We need 100 vertical screws a year for a wafer lift: each turns at up to 1,200 rpm, moves its nut at 40 mm/s and must hold the load when the supply is cut. In millimetres from the lower face of two stacked 698 bearings (bore 8, inner rings 11.5 outside, 12 high together), a pulley's M3 set screw is at +21.5, an M8×1 locknut 9.2 high seats at +34.7, the 16 long nut runs between −10.5 and −100.5, and a 686 bearing (bore 6, width 5), free to slide in its housing, has its top at −122. Raising takes 111 N from 0.17 N·m of torque, the drive can reach 320 N, the locknut presses the stack with 1.9 kN, and while it is tightened the screw can be held only from above; the thread is greased twice a year.

40 mm/s at 1,200 rpm, or 20 turns a second, asks for a 2 mm lead. I take Tr10×2. Its lead angle is atan(2 / 9π) = 4°, so it holds without power while thread friction exceeds about 0.07, to be tested with fresh grease. At an estimated 30% efficiency, 2π × 0.17 × 0.3 / 0.002 gives 160 N against the 111 N needed.

The screw is turned from stainless 303 and its bearing seats are ground. An 11 mm collar supports the inner rings without touching the outer ones. The locknut's 1.9 kN over the M8×1 section of 39 mm² is 49 MPa.

The thread is 102 mm long and runs past the nut at both ends of travel. Necks of 7.3 mm, below the 7.5 mm thread root, let the threading tool run out. The nut goes on from the tail, whose 6.005 mm journal grips the lower bearing.

A milled flat takes the set screw. A 4 mm hexagon socket in the top takes the key that holds the screw; its 4.1 mm pilot leaves only the corners to broach.

The model, in build123d:

```python
"""Lead screw."""

import math
from build123d import *

UP = (0, 0, 1)
RIGHT = (1, 0, 0)
FRONT = (0, 1, 0)
UNDER = (Align.CENTER, Align.CENTER, Align.MAX)
LEAD_IN = 0.5
TAPER_L = 0.8
SHELF_Z = 268.5
SHELF_T = 16
SHELF_LOW, SHELF_TOP = SHELF_Z - SHELF_T / 2, SHELF_Z + SHELF_T / 2
STROKE, OVERRUN = 70, 2
CARRIAGE_TOP = 246
CARRIAGE_T = 20
STOP_HIGH = CARRIAGE_TOP + OVERRUN
STOP_REACH = SHELF_LOW - STOP_HIGH
STOP_LOW = CARRIAGE_TOP - CARRIAGE_T - STROKE - OVERRUN
SCREW_D, LEAD, SCREW_ROOT, SCREW_NECK = 10, 2, 7.5, 7.3
THREAD_Z, THREAD_START, SCREW_EDGE, SCREW_FLAT_L = (153, 255), 1.4, 0.8, 6
THRUST_BEARING, TAIL_BEARING = (8, 19, 6), (6, 13, 5)  # 698 and 686: bore, outside, width
THRUST_TOP = SHELF_TOP - 1
THRUST_Z = THRUST_TOP - 2 * THRUST_BEARING[2]
COLLAR_D, COLLAR_L = 11, 4
TAIL_TOP = STOP_LOW - STOP_REACH
TAIL_PRESS = 0.005
SCREW_TOP = 311
HOLD_KEY, HOLD_DEPTH, HOLD_PILOT_D, HOLD_PILOT = 4, 5, 4.1, 6.5  # hexagon socket in the screw's top
TEETH_Z = 289.5
SET_SCREW_DOWN = 4.5
SHAFT_FLAT = 0.5


def facing(point, out):
    """The place at point whose z runs along out."""
    return Plane(point, x_dir=FRONT if out[0] else RIGHT, z_dir=out).location


def slab(x, y, z, mode=Mode.ADD):
    """A box from and to along each axis."""
    with Locations((x[0], y[0], z[0])):
        Box(x[1] - x[0], y[1] - y[0], z[1] - z[0], align=Align.MIN, mode=mode)


def turned(*outline):
    """Revolves (diameter, z) corners about z."""
    with BuildSketch(Plane.XZ) as half:
        with BuildLine():
            Polyline(*[(d / 2, z) for d, z in outline], close=True)
        make_face()
    revolve(half.sketch, Axis.Z)


def holes(points, out, d, depth, pointed=False):
    """Holes into the face that looks along out; pointed ones end in the drill's cone."""
    with Locations(*[facing(p, out) for p in points]):
        Cylinder(d / 2, depth, align=UNDER, mode=Mode.SUBTRACT)
        if pointed:
            with Locations((0, 0, -depth)):
                Cone(0, d / 2, 0.3 * d, align=UNDER, mode=Mode.SUBTRACT)


def hexagon(flats, z0, z1, mode=Mode.ADD):
    with BuildSketch(Plane.XY.offset(z0)) as outline:
        RegularPolygon(flats / 2, 6, major_radius=False)
    extrude(outline.sketch, z1 - z0, mode=mode)


def lead_screw_blank():
    # z = 0 is the shoulder under the thrust bearings; M8x1 at the top
    low, high = (z - THRUST_Z for z in THREAD_Z)
    tail, top = TAIL_TOP - THRUST_Z, SCREW_TOP - THRUST_Z
    seat, journal, end = THRUST_BEARING[0], TAIL_BEARING[0] + TAIL_PRESS, tail - TAIL_BEARING[2] - 1
    with BuildPart() as blank:
        turned((0, end), (journal - 2 * LEAD_IN, end), (journal, end + TAPER_L), (journal, tail), (SCREW_NECK, tail), (SCREW_NECK, low),
               (SCREW_D, low + THREAD_START), (SCREW_D, high), (SCREW_NECK, high), (SCREW_NECK, -COLLAR_L), (COLLAR_D, -COLLAR_L), (COLLAR_D, 0),
               (seat, 0), (seat, top - SCREW_EDGE), (seat - 2 * SCREW_EDGE, top), (0, top))
    return blank.part


def thread_turn(root, mouth, play=0):
    """One turn of the trapezoidal groove: 30 degrees between its flanks, and half a lead wide on the pitch circle."""
    pitch_d, way = SCREW_D - LEAD / 2, math.copysign(1, mouth - root)
    widths = [(d / 2, LEAD / 4 + play / 2 + way * (d - pitch_d) / 2 * math.tan(math.radians(15))) for d in sorted((root, mouth))]
    with BuildPart() as groove:
        with BuildLine() as path:
            Helix(LEAD, LEAD, SCREW_D / 2)
        with BuildSketch(Plane.XZ):
            Polygon(*[(r, -w) for r, w in widths], *widths[::-1], align=None)
        sweep(path=path.line, is_frenet=True)
    return groove.part


def cut_thread(turn, start, count):
    with Locations(*[Location((0, 0, start + k * LEAD), (0, 0, 45)) for k in range(count)]):
        add(turn, mode=Mode.SUBTRACT)


low, high = (z - THRUST_Z for z in THREAD_Z)
blank, turn = lead_screw_blank(), thread_turn(SCREW_ROOT, SCREW_D + 0.4)
with BuildPart() as screw:
    add(blank)
    cut_thread(turn, low - 0.75 * LEAD, round((high - low) / LEAD) + 2)
    flat = TEETH_Z - SET_SCREW_DOWN - THRUST_Z
    slab((-SCREW_D, SCREW_D), (THRUST_BEARING[0] / 2 - SHAFT_FLAT, SCREW_D), (flat - SCREW_FLAT_L / 2, flat + SCREW_FLAT_L / 2), Mode.SUBTRACT)
    # A key in its top holds it while the locknut is tightened, so that drive nut and bearings take none of the torque
    top = SCREW_TOP - THRUST_Z
    holes([(0, 0, top)], UP, HOLD_PILOT_D, HOLD_PILOT, pointed=True)
    hexagon(HOLD_KEY, top - HOLD_DEPTH, top, Mode.SUBTRACT)

result = screw.part
```
